Output shaft of a servo, with its driven wheel. Heights are from the underside of the lower bearing.

- Lower ball bearing, 6 × 10 × 3, at 0 to 3: its inner ring stands on a fixed post, its outer ring carries this part.
- Upper ball bearing, same size, at 8.4 to 11.4, fixed by its outer ring.
- Driven by a pinion of 13 teeth, module 0.4, shift +0.25, 11.1 mm away, with teeth at 1.6 to 6.1. The shaft makes 13 turns for 42 of the pinion.
- On the pinion's axis a wheel 14.88 mm across turns at 6.1 to 8.0. Another gear passes 0.5 mm below the lower bearing.
- A sensor's split post, 3.2 mm across with flats 1.8 mm apart, comes up the middle to 5.9 and must follow without lash.
- Horns fit a 25-tooth, 5.9 mm spline at 12.9 to 16.0, with an M3 screw.
- 1.67 N·m for seconds, 0.55 N·m lasting. Greased, dry. 50,000 a year.

Wheel, shaft and spline are one piece of brass turned from bar, so no joint carries the 1.67 N·m. The ratio asks for 42 teeth, and the centre distance leaves them unshifted. The wheel is 3.6 mm wide, for a tooth load of 1.67 / 0.0084 = 199 N. At stall the tooth fillets may yield locally.

The lower bearing presses into a 9.99 mm recess under the wheel, which saves its height. A relief keeps its inner ring free. Above the wheel a 7 mm shoulder passes the neighbouring wheel with 0.16 mm to spare, and a 5.99 mm journal slides into the upper bearing.

A milled slot, 1.72 mm wide, squeezes the sensor's post and takes out its lash. The M3 thread is 5 mm deep and ends well above the slot. The 5.2 mm neck under the spline gives the broach its run-out; with the thread inside it, it sees about 68 MPa in torsion.

The model, in FreeCAD:

```python
"""Output gear."""

import math
import FreeCAD as App
import Part
from FreeCAD import Vector

LEAD_IN = 0.3
PRESSURE_ANGLE = 20
OUTPUT_WHEEL = (0.4, 42, 0, 0)


def tip_r(gear):
    return gear[0] * (gear[1] / 2 + 1 + gear[2])


def root_r(gear):
    return tip_r(gear) - 2.25 * gear[0]


BREAK = 0.1  # edge break on the shoulder and the journal
OUTPUT_Z, OUTPUT_T, TOOTH_CHAMFER = 30, 3.6, (0.9, 0.3)
SHOULDER_D, SHOULDER_TOP = 7, 36.4
JOURNAL_D, JOURNAL_TOP = 5.99, 40.4
NECK_D, SPLINE_Z, SPLINE_TOP, SPLINE_CHAMFER = 5.2, 41.1, 44.2, 0.4
SPLINE_D, SPLINE_TEETH, SPLINE_DEPTH, SPLINE_LAND = 5.9, 25, 0.3, 0.16
THREAD_D, THREAD_MOUTH = 3, 3.8
THREAD_DEPTH, TAP_DRILL, TAP_DRILL_DEPTH = 5, 2.5, 6.5
OUTPUT_HUB_D, RING_RELIEF_D, RING_RELIEF = 12, 8.8, 0.3
SLOT_L, SLOT_W, SLOT_TOP, SLOT_MOUTH = 4.6, 1.72, 34.4, 3.8  # springs the potentiometer's split post together, so that it has no lash
BEARING_D = 10
BEARING_W = 3
LOWER_BEARING_Z = 28.2
BEARING_PRESS = 0.01


def lean(height, angle):
    return height * math.tan(math.radians(angle))


def turned(points):
    """A solid of revolution about Z through (radius, z) points."""
    corners = [Vector(r, 0, z) for r, z in points]
    face = Part.Face(Part.makePolygon(corners + corners[:1]))
    return face.revolve(Vector(0, 0, 0), Vector(0, 0, 1), 360)


def polar(r, angle):
    return Vector(r * math.cos(angle), r * math.sin(angle), 0)


def curve_through(points):
    curve = Part.BSplineCurve()
    curve.interpolate(points)
    return curve.toShape()


def face_round(outline, r):
    """The face between a closed outline and a circle of radius r round it."""
    return Part.makeFace([Part.Wire(Part.makeCircle(r)), outline], "Part::FaceMakerBullseye")


def tooth_gaps(gear):
    """The face round a set of involute teeth, of which one points along +X."""
    module, teeth, shift, thinning = gear
    alpha, pitch_r, step = math.radians(PRESSURE_ANGLE), module * teeth / 2, 2 * math.pi / teeth
    base_r, root, rim = pitch_r * math.cos(alpha), root_r(gear), tip_r(gear) + 0.01
    at_pitch = (module * (math.pi / 2 + 2 * shift * math.tan(alpha)) - thinning) / (2 * pitch_r)
    foot = root + 0.2 * module
    flank = []
    for r in (foot + (rim - foot) * k / 4 for k in range(5)):
        roll = math.acos(min(base_r / r, 1))
        flank.append((r, at_pitch + math.tan(alpha) - alpha - math.tan(roll) + roll))
    edges = []
    for k in range(teeth):
        rising, falling = ([polar(r, k * step + side * half) for r, half in flank] for side in (-1, 1))
        edges += [curve_through(rising), Part.LineSegment(rising[-1], falling[-1]).toShape(), curve_through(falling[::-1]),
                  Part.Arc(falling[0], polar(root, (k + 0.5) * step), polar(foot, (k + 1) * step - flank[0][1])).toShape()]
    return face_round(Part.Wire(edges), rim + 1)


def spur_gear(profile, gear, z0, z1):
    """A turned blank with teeth cut from z0 to z1."""
    gaps = tooth_gaps(gear).translated(Vector(0, 0, z0)).extrude(Vector(0, 0, z1 - z0))
    return turned(profile).cut(gaps)


def output_hub():
    """The conical hub round the lower bearing and the wheel's underside."""
    r, hub, (run, rise), wheel = tip_r(OUTPUT_WHEEL), OUTPUT_HUB_D / 2, TOOTH_CHAMFER, OUTPUT_Z - LOWER_BEARING_Z
    return [(hub, 0), (r - run, wheel), (r, wheel + rise)]


def output_shaft():
    """The wheel's top, shoulder, journal, neck and spline, upward."""
    r, (run, rise), top = tip_r(OUTPUT_WHEEL), TOOTH_CHAMFER, OUTPUT_Z + OUTPUT_T
    shoulder, journal, neck, spline = SHOULDER_D / 2, JOURNAL_D / 2, NECK_D / 2, SPLINE_D / 2
    points = [(r, top - rise), (r - run, top), (shoulder, top), (shoulder, SHOULDER_TOP - BREAK), (shoulder - BREAK, SHOULDER_TOP),
              (journal, SHOULDER_TOP), (journal, JOURNAL_TOP - BREAK), (spline, JOURNAL_TOP), (neck, JOURNAL_TOP), (neck, SPLINE_Z),
              (spline, SPLINE_Z), (spline, SPLINE_TOP - SPLINE_CHAMFER), (spline - SPLINE_CHAMFER, SPLINE_TOP)]
    return [(x, z - LOWER_BEARING_Z) for x, z in points]


def output_recess():
    """The lower bearing's seat, with a relief over its inner ring, from the axis outward."""
    seat, relief = (BEARING_D - BEARING_PRESS) / 2, RING_RELIEF_D / 2
    return [(0, BEARING_W + RING_RELIEF), (relief, BEARING_W + RING_RELIEF), (relief, BEARING_W), (seat, BEARING_W), (seat, LEAD_IN), (seat + LEAD_IN, 0)]


def spline_outline():
    tip, root, step = SPLINE_D / 2 + 0.01, SPLINE_D / 2 - SPLINE_DEPTH, 2 * math.pi / SPLINE_TEETH
    land = SPLINE_LAND / SPLINE_D
    tooth = [(root, land - step / 2), (tip, -land), (tip, land), (root, step / 2 - land)]
    points = [polar(r, k * step + angle) for k in range(SPLINE_TEETH) for r, angle in tooth]
    return Part.makePolygon(points + points[:1])


def slot_outline(length, width):
    x, r = (length - width) / 2, width / 2
    return Part.Wire([
        Part.LineSegment(Vector(-x, -r, 0), Vector(x, -r, 0)).toShape(),
        Part.Arc(Vector(x, -r, 0), Vector(x + r, 0, 0), Vector(x, r, 0)).toShape(),
        Part.LineSegment(Vector(x, r, 0), Vector(-x, r, 0)).toShape(),
        Part.Arc(Vector(-x, r, 0), Vector(-x - r, 0, 0), Vector(-x, -r, 0)).toShape(),
    ])


top, wheel, spline = (z - LOWER_BEARING_Z for z in (SPLINE_TOP, OUTPUT_Z, SPLINE_Z))
mouth, thread, drill = THREAD_MOUTH / 2, THREAD_D / 2, TAP_DRILL / 2
centre_hole = [(mouth, top), (thread, top - mouth + thread), (thread, top - THREAD_DEPTH), (drill, top - THREAD_DEPTH),
               (drill, top - TAP_DRILL_DEPTH), (0, top - TAP_DRILL_DEPTH - lean(drill, 20))]
gear = spur_gear(output_hub() + output_shaft() + centre_hole + output_recess(), OUTPUT_WHEEL, wheel, wheel + OUTPUT_T)

spline_gaps = face_round(spline_outline(), SHOULDER_D / 2).translated(Vector(0, 0, spline))
gear = gear.cut(spline_gaps.extrude(Vector(0, 0, top - spline)))

slot = Part.Face(slot_outline(SLOT_L, SLOT_W)).extrude(Vector(0, 0, SLOT_TOP - LOWER_BEARING_Z))
gear = gear.cut(slot)
gear = gear.cut(Part.makeCone(SLOT_MOUTH / 2, 0, SLOT_MOUTH / 2, Vector(0, 0, BEARING_W + RING_RELIEF)))

result = gear.removeSplitter()
Part.show(result)
```
